Children will put fingers into this propeller. It belongs to a wooden desk model that does not fly, so it only has to turn visibly and safely.

- Shaft: 2.0 mm, plain. Counted back from its end, a separate hub disc takes the first 2.5 mm, and the motor's boss begins at 8.9 mm.
- Motor: 3,600 rpm free, 0.6 N mm in running, 3.5 N mm stalled.
- A stopped blade may press with no more than 0.5 N at its tip.
- Keep the load on the motor low; the cells should last.
- Free room round the shaft: 38 mm radius.
- It must run without noticeable shake and must not slip on the shaft.
- 1,000 a year, cheap, replaceable singly.

Thrust is not wanted, so the blades are flat, without pitch. That keeps the drag low and lets the whole propeller be one laser-cut plate of 2.5 mm MDF.

At a radius of 27.5 mm the stalled motor presses with 3.5 / 27.5 = 0.13 N, well under 0.5. A much shorter blade would press harder; a longer one would load the motor more.

There are four equal blades, widest at 7.6 mm about halfway out and narrow at the rounded tip. They balance each other, and the stubs left by the cutting bridges sit on opposite tips for the same reason.

The bore is 2.1 mm, a slip fit for epoxy, because a press fit could split MDF. Over 2.5 mm of shaft, at 2 MPa, the glue holds 31 N mm, nine times the stall torque. A 9 mm boss surrounds the bore and joins the blades.

The propeller can't be replaced without its hub disc: the epoxy holds it for good, and the disc in front is glued on too. Both have to be split off the shaft with cutters and the shaft scraped clean, so each spare propeller is packed with a new hub disc, 6.4 mm across, 2.5 mm thick and bored 2.1 mm. The disc's designer is asked to have one more cut for every spare. The motor and its shaft stay. The model below has only the propeller, as the disc is a piece of its own.

The model, in FreeCAD:

```python
"""Propeller. z = 0 is its front face, against the hub disc and 2.5 mm back from the shaft's end; z runs towards the motor."""

import FreeCAD as App
import Part
from FreeCAD import Vector

T = 2.5                      # thickness of the MDF sheet
BRIDGE_W = 0.6
STUB = 0.2
PROP_R = 27.5
BLADES = 4
BLADE_ROOT, BLADE_BELLY, BLADE_END = (2.5, 2.5), (13, 3.8), (26.3, 1.35)
PROP_BOSS_D = 9
SHAFT_D = 2
SHAFT_BORE = SHAFT_D + 0.1           # a slip fit for epoxy: MDF would split on a press fit


edges = []
for k in range(BLADES):
    turn = App.Rotation(Vector(0, 0, 1), k * 360 / BLADES)
    lead = [turn.multVec(Vector(r, -w, 0)) for r, w in (BLADE_ROOT, BLADE_BELLY, BLADE_END)]
    trail = [turn.multVec(Vector(r, w, 0)) for r, w in (BLADE_END, BLADE_BELLY, BLADE_ROOT)]
    edges.append(Part.Arc(*lead).toShape())
    edges.append(Part.Arc(lead[-1], turn.multVec(Vector(PROP_R, 0, 0)), trail[0]).toShape())
    edges.append(Part.Arc(*trail).toShape())
blades = Part.Face(Part.Wire(edges)).extrude(Vector(0, 0, T))

boss = Part.makeCylinder(PROP_BOSS_D / 2, T)
stubs = [Part.makeBox(2 * STUB, BRIDGE_W, T, Vector(x - STUB, -BRIDGE_W / 2, 0))
         for x in (-PROP_R, PROP_R)]  # on opposite tips, in balance

propeller = blades.multiFuse([boss] + stubs)
propeller = propeller.cut(Part.makeCylinder(SHAFT_BORE / 2, T)).removeSplitter()

result = propeller
Part.show(result)
```
